- Joins the two crossing shoulder axes of a robot arm: pitch about x, roll about y.
- Datum: where the axes cross; x outward, y back, z up.
- Pitch side: a drum face at x = −85, 60 mm across. Roll drive's output: a face at y = 52, 70 mm across.
- Both have a 20 mm spigot 2 high, six holes for M5 on a 48 mm circle, and a 4 mm dowel that stands out 5: at z = −24 and at x = −24.
- The roll drive comes in from the front with the arm on it. Its front end runs in a bearing in a separate cheek, which must join this piece at y = −52.
- The arm rolls from −10 to 150° and needs a 62 mm radius round y, between y = ±50.
- Each axis: 66 N m at rest, 120 at the peak.
- A 4.5 mm cable leaves the pitch bore and enters the roll drive from behind, at y = 62.
- Two half covers are fixed to it.
- 100 a year.

A closed fork could not be slid over the drive, so this piece is an L, and the front cheek is screwed on afterwards with three M5. It is milled from 7075 and anodised.

The base is 11 mm thick and 58 high. Its six screw heads are sunk 6 mm, which leaves 5 under them; at the peak each screw holds 120 / (6 × 0.024) = 830 N by friction.

The rear cheek is 7 mm thick and takes the whole roll torque, as the front one has only a bearing. Its neck is 58 mm high, less an 8 mm slot for the cable. With a second moment of area of 113,500 mm⁴ the peak gives 120,000 × 29 / 113,500 = 31 MPa.

An 8.5 mm fillet strengthens the corner and stays outside the arm's 62 mm radius. Sliding holes for the dowels fix both angles. M3 threads in the cheek and in the base's edges take the covers.

The part in build123d (millimetres):

```python
"""Shoulder yoke."""

import math
from build123d import *

SHOULDER_X = 242
X, Y, Z = Vector(1, 0, 0), Vector(0, 1, 0), Vector(0, 0, 1)
HERE = Location()
LEAD_IN = 0.5
PILOT = 20
DOWEL_PLAY = 0.02
DOWEL_LEAD_IN = 0.4
METRIC = {2: (0.4, 2.4, 4.4, 3.8), 2.5: (0.45, 2.9, 5.2, 4.5), 3: (0.5, 3.4, 6.2, 5.5), 4: (0.7, 4.5, 7.8, 7), 5: (0.8, 5.5, 9.5, 8.5), 6: (1, 6.6, 11, 10), 8: (1.25, 9, 14.5, 13)}
TAPPING = {2.2: (1.8, 2.6, 4.8, 4.2), 2.9: (2.35, 3.4, 6.2, 5.5), 3.9: (3.1, 4.5, 8, 7.4)}  # the pilot hole in place of the pitch


def block(x0, x1, y0, y1, z0, z1, radius=0, along=Axis.Z):
    """A box between these limits, with the edges along one axis rounded."""
    (x0, x1), (y0, y1), (z0, z1) = sorted((x0, x1)), sorted((y0, y1)), sorted((z0, z1))
    box = Solid.make_box(x1 - x0, y1 - y0, z1 - z0, Plane((x0, y0, z0)))
    return box.fillet(radius, box.edges().filter_by(along)) if radius else box


def rod(d, low, high, at=HERE):
    """A cylinder along the Z of at."""
    return Solid.make_cylinder(d / 2, high - low, Plane.XY.offset(low)).moved(at)


def turned(*corners):
    """A solid of revolution about Z through corners (diameter, z); a third number chamfers that corner."""
    points = []
    for before, corner, after in zip(corners[-1:] + corners, corners, corners[1:] + corners[:1]):
        here, *others = (Vector(c[0] / 2, 0, c[1]) for c in (corner, before, after))
        points += [here + (other - here).normalized() * corner[2] for other in others] if len(corner) > 2 else [here]
    return Solid.revolve(Face(Wire.make_polygon(points)), 360, Axis.Z)


def seat(d, depth, at=HERE):
    """A bore that goes down from the XY of at, with a lead-in."""
    return turned((0, -depth), (d, -depth), (d, -LEAD_IN), (d + 2 * LEAD_IN, 0), (0, 0)).moved(at)


def outline(*corners):
    """A face through corners (u, v); a third number rounds that corner."""
    edges, ends = [], []
    for before, corner, after in zip(corners[-1:] + corners, corners, corners[1:] + corners[:1]):
        here = Vector(corner[:2])
        back, on = ((Vector(c[:2]) - here).normalized() for c in (before, after))
        leg = corner[2] / math.tan(math.radians(back.get_angle(on)) / 2) if len(corner) > 2 else 0
        ends.append((here + back * leg, here + on * leg))
        edges += [Edge.make_tangent_arc(ends[-1][0], -back, ends[-1][1])] if leg else []
    edges += [Edge.make_line(a[1], b[0]) for a, b in zip(ends, ends[1:] + ends[:1]) if (a[1] - b[0]).length > 1e-6]
    return Face(Wire.combine(edges)[0])


def lobes(*circles):
    """The face inside a band laid anticlockwise round circles (u, v, radius); it leaves one of negative radius outside, and turns sharply at one of radius 0."""
    runs = []
    for (u0, v0, r0), (u1, v1, r1) in zip(circles, circles[1:] + circles[:1]):
        a, b = Vector(u0, v0), Vector(u1, v1)
        out = (b - a).normalized().rotate(Axis.Z, -math.degrees(math.acos((r0 - r1) / (b - a).length)))
        runs.append((a + out * r0, b + out * r1))
    arcs = [Edge.make_tangent_arc(a[1], a[1] - a[0], b[0]) for a, b in zip(runs, runs[1:] + runs[:1]) if (a[1] - b[0]).length > 1e-6]
    return Face(Wire.combine([Edge.make_line(*run) for run in runs] + arcs)[0])


def prism(sketch, along, low, high):
    """A sketch drawn out along an axis: its u, v are y, z along X; x, z along Y; x, y along Z."""
    plane = Plane.YZ.offset(low) if along is X else Plane.XZ.offset(-high) if along is Y else Plane.XY.offset(low)
    return Solid.extrude(plane * sketch, plane.z_dir * (high - low))


def cove(u, v, du, dv, along, low, high):
    """The fillet in an inside corner at u, v, which reaches du and dv from it."""
    radius = abs(du)
    return prism(outline((u, v), (u + du, v), (u + du, v + dv), (u, v + dv)), along, low, high) - prism(Pos(u + du, v + dv) * Face(Wire.make_circle(radius)), along, low, high)


def cut(*solids):
    add(list(solids), mode=Mode.SUBTRACT)


def facing(way, point=(0, 0, 0), across=None):
    """A place whose Z points this way, and whose X lies along across."""
    return Location(Plane(point, across or (Y if abs(way.X) > 0.9 else X - way * way.X), way))


def bolt_circle(d, angles, z=0, at=HERE):
    return [at * Pos(d / 2 * math.cos(math.radians(a)), d / 2 * math.sin(math.radians(a)), z) for a in angles]


SIX = range(30, 360, 60)


class Screws:
    """A set of screws: each spot is where a head bears, Z out of the work; grip is the length down to the thread."""

    def __init__(self, d, length, grip, spots, kind="Screw"):
        self.d, self.length, self.grip, self.spots, self.kind = d, length, grip, list(spots), kind
        self.pitch, self.hole, self.counterbore, self.head = METRIC.get(d) or TAPPING[d]
        self.name = f"{kind} M{d}x{length}" if d in METRIC else f"Tapping screw {d}x{length}"

    def at(self, place):
        return Screws(self.d, self.length, self.grip, [place * spot for spot in self.spots], self.kind)

    def clearance(self, sunk=0, through=None):
        """Cuts the holes that they pass, with counterbores so far above the heads' seats."""
        low = -(through or self.grip + 0.01)
        top = [(self.hole, 0), (self.counterbore, 0), (self.counterbore, sunk), (0, sunk)] if sunk else [(self.hole, 0.01), (0, 0.01)]
        cut(*[turned((0, low), (self.hole, low), *top).moved(spot) for spot in self.spots])

    def thread_end(self, through=None):
        return -(self.grip + through if through else self.length + 2 * self.pitch)

    def tapped(self, through=None):
        """Cuts their threads: through a wall of that thickness, or blind, with the tap drill going on below."""
        top, end = 0.01 - self.grip, self.thread_end(through)
        if self.d in TAPPING:
            hole = rod(self.pitch, end if through else -self.length - 1, top)
        elif through:
            hole = rod(self.d, end - 0.01, top)
        else:
            core, floor = self.d - self.pitch, end - 2 * self.pitch
            hole = turned((0, floor - 0.3 * core), (core, floor), (core, end), (self.d, end), (self.d, top), (0, top))
        cut(*[hole.moved(spot) for spot in self.spots])

    def listed(self, through=None):
        """The same threads, for the data of a bought unit."""
        ends = lambda spot, z: [round(v, 3) for v in (spot * Pos(0, 0, z)).position]
        return [{"male": False, "d": self.d, "pitch": self.pitch, "from": ends(spot, -self.grip), "to": ends(spot, self.thread_end(through))} for spot in self.spots]

    def bosses(self, low=None, high=70):
        """Pillars round them in a cover, from the face that they clamp out to the wall."""
        return [rod(self.counterbore + 3.6, -self.grip if low is None else low, high, spot) for spot in self.spots]


class Dowels:
    """Locating pins, ISO 2338 m6: each spot lies in a joint's face. Half of the pin is pressed in below it; the piece that comes on along Z slides over the other half."""

    def __init__(self, d, spots):
        self.d, self.length, self.spots = d, {4: 10, 6: 16}[d], list(spots)
        self.name = f"Dowel {d}x{self.length}"

    def at(self, place):
        return Dowels(self.d, [place * spot for spot in self.spots])

    def ream(self, d, through, way=HERE):
        core, end = self.d - 0.2, -(through or self.length / 2 + 0.5)
        floor = [(0, end)] if through else [(0, end - 1 - 0.3 * core), (core, end - 1), (core, end)]
        cut(*[turned(*floor, (d, end), (d, -DOWEL_LEAD_IN), (d + 2 * DOWEL_LEAD_IN, 0), (0, 0)).moved(spot * way) for spot in self.spots])

    def pressed(self, through=None):
        self.ream(self.d - 0.02, through)

    def slipped(self, through=None):
        self.ream(self.d + DOWEL_PLAY, through, Rot(180, 0, 0))

    def first(self):
        return Dowels(self.d, self.spots[:1])


SHIELD_T, FLANGE_T, MOUNT_T = 3, 9, 8
BRAKE_Z = -45.5
REAR_BORE = 54


class Size:
    """One size of strain-wave gear unit, with its frameless motor."""

    def __init__(self, number, d, face, ring, output, spigot, room, stator, ring_screw, ring_pcd, out_screw, out_pcd, ratio, rated, peak, amps, brake, grams):
        vars(self).update({name: value for name, value in locals().items() if name != "self"})
        self.barrel, self.rotor, self.carrier = stator + 6, round(0.6 * stator), brake > REAR_BORE
        self.lead = Rot(0, 0, 165) * Pos(brake / 2 - 2, 0, 0)  # where the motor's leads pass the rear wall and the brake

    def brake_screws(self):
        return Screws(3, 16, 9.5, bolt_circle(self.brake - 8, (0, 120, 240), 0, facing(-Z, (0, 0, BRAKE_Z + 2.5))))

    def mount(self, plate=MOUNT_T):
        """Through a link's ring plate (so thick under the heads), gear and shield into the housing."""
        grip = plate + self.ring + SHIELD_T
        return Screws(self.ring_screw, 5 * int((grip + FLANGE_T) / 5), grip, bolt_circle(self.ring_pcd, range(0, 360, 60), self.ring + plate))

    def drive(self, length, grip):
        """Through the driven link into the output, from whose face they are placed."""
        return Screws(self.out_screw, length, grip, bolt_circle(self.out_pcd, SIX, grip))

    def output_threads(self):
        return self.drive(1, 0).at(Pos(0, 0, self.face))

    def rear_mount(self):
        """Through gear, shield and the housing's flange into a link behind it."""
        grip = self.ring + SHIELD_T + FLANGE_T
        return Screws(self.ring_screw, grip + 10, grip, bolt_circle(self.ring_pcd, SIX, self.ring))

    def holding_screws(self):
        """They keep gear, shield and housing together until the module is mounted."""
        return Screws(2.5, 20, 10 + SHIELD_T, bolt_circle(self.ring_pcd, (15, 195), 10))

    def ring_dowel(self, rear=False):
        """Clocks the module on the link that carries it."""
        spot, = bolt_circle(self.ring_pcd, (135,), -SHIELD_T - FLANGE_T if rear else self.ring)
        return Dowels(4, [spot * Rot(180 * rear, 0, 0)])

    def output_dowel(self):
        """Clocks the driven link, on the output's face; with both dowels, the zero that the module has stored holds on any robot."""
        return Dowels(4, bolt_circle(self.out_pcd, (180,)))

    def through_holes(self):
        """In gear ring and shield; the smallest size can be mounted from either side."""
        for screws in (self.mount(0), *[self.rear_mount()] * (self.number == 17)):
            screws.clearance()


SIZES = {
    17: Size(17, d=80, face=32, ring=18, output=60, spigot=64, room=44, stator=60, ring_screw=3, ring_pcd=73, out_screw=4, out_pcd=46, ratio=120, rated=40, peak=70, amps=5, brake=52, grams=(270, 240, 60, 150, 50)),
    20: Size(20, d=90, face=32, ring=18, output=70, spigot=73, room=52, stator=68, ring_screw=4, ring_pcd=82, out_screw=5, out_pcd=48, ratio=160, rated=64, peak=120, amps=6.5, brake=52, grams=(370, 350, 90, 190, 70)),
    25: Size(25, d=110, face=37, ring=20, output=85, spigot=88, room=64, stator=85, ring_screw=5, ring_pcd=100, out_screw=6, out_pcd=60, ratio=160, rated=140, peak=229, amps=4, brake=72, grams=(570, 590, 150, 300, 110)),
}
S17, S20, S25 = SIZES.values()
SHOULDER_SPACER = 23
PITCH_FACE = 134
YOKE_BASE, YOKE_IN, YOKE_OUT, YOKE_H, YOKE_R = (-85, -74), 52, 59, 29, 38
PITCH_OUTPUT = facing(X, (PITCH_FACE - SHOULDER_X, 0, 0), Z)
PITCH_DRIVE = S20.drive(35, SHOULDER_SPACER + 5).at(PITCH_OUTPUT)
ROLL_OUTPUT = facing(Y, (0, YOKE_IN, 0), X)
ROLL_DRIVE = S20.drive(12, 4).at(ROLL_OUTPUT)
YOKE_IDLER_SCREWS = Screws(5, 12, 3, [facing(-Y, (sum(YOKE_BASE) / 2, -YOKE_IN - 3, z)) for z in (-19, 0, 19)])
YOKE_COVER_SCREWS = {way: Screws(3, 8, 3, [facing(Y * way, (29, way * (YOKE_OUT + 3), z)) for z in (-16, 16)]) for way in (1, -1)}
YOKE_RIM_SCREWS = {way: Screws(3, 8, 3, [facing(Z * up, (sum(YOKE_BASE) / 2, way * 26, up * (YOKE_H + 3))) for up in (1, -1)]) for way in (1, -1)}


def pilot_bore(face, depth, d=PILOT):
    """Cuts the bore, with its lead-in, that fits over the spigot on this output face."""
    cut(seat(d, depth, face * Rot(180, 0, 0)))


def yoke_cheek(way):
    add(prism(lobes((YOKE_BASE[0], -YOKE_H, 0), (-38, -YOKE_H - 10, -10), (0, 0, YOKE_R), (-38, YOKE_H + 10, -10), (YOKE_BASE[0], YOKE_H, 0)), Y, *sorted((way * YOKE_IN, way * YOKE_OUT))))
    YOKE_COVER_SCREWS[way].tapped(YOKE_OUT - YOKE_IN)


with BuildPart() as yoke:
    yoke_cheek(1)
    add([block(*YOKE_BASE, -YOKE_IN, YOKE_IN, -YOKE_H, YOKE_H), cove(YOKE_BASE[1], YOKE_IN, 8.5, -8.5, Z, -YOKE_H, YOKE_H)])
    pilot_bore(PITCH_OUTPUT * Pos(0, 0, SHOULDER_SPACER), 11)
    pilot_bore(ROLL_OUTPUT, 7)
    cut(block(-71, -48, YOKE_IN - 9, YOKE_OUT, -4, 4, 3.5, Axis.Y))  # cable way
    PITCH_DRIVE.clearance(6, 5)
    ROLL_DRIVE.clearance(3)
    S20.output_dowel().at(PITCH_OUTPUT * Pos(0, 0, SHOULDER_SPACER)).slipped(YOKE_BASE[1] - YOKE_BASE[0])
    S20.output_dowel().at(ROLL_OUTPUT).slipped(YOKE_OUT - YOKE_IN)
    for screws in (YOKE_IDLER_SCREWS, *YOKE_RIM_SCREWS.values()):
        screws.tapped()

result = yoke.part
```
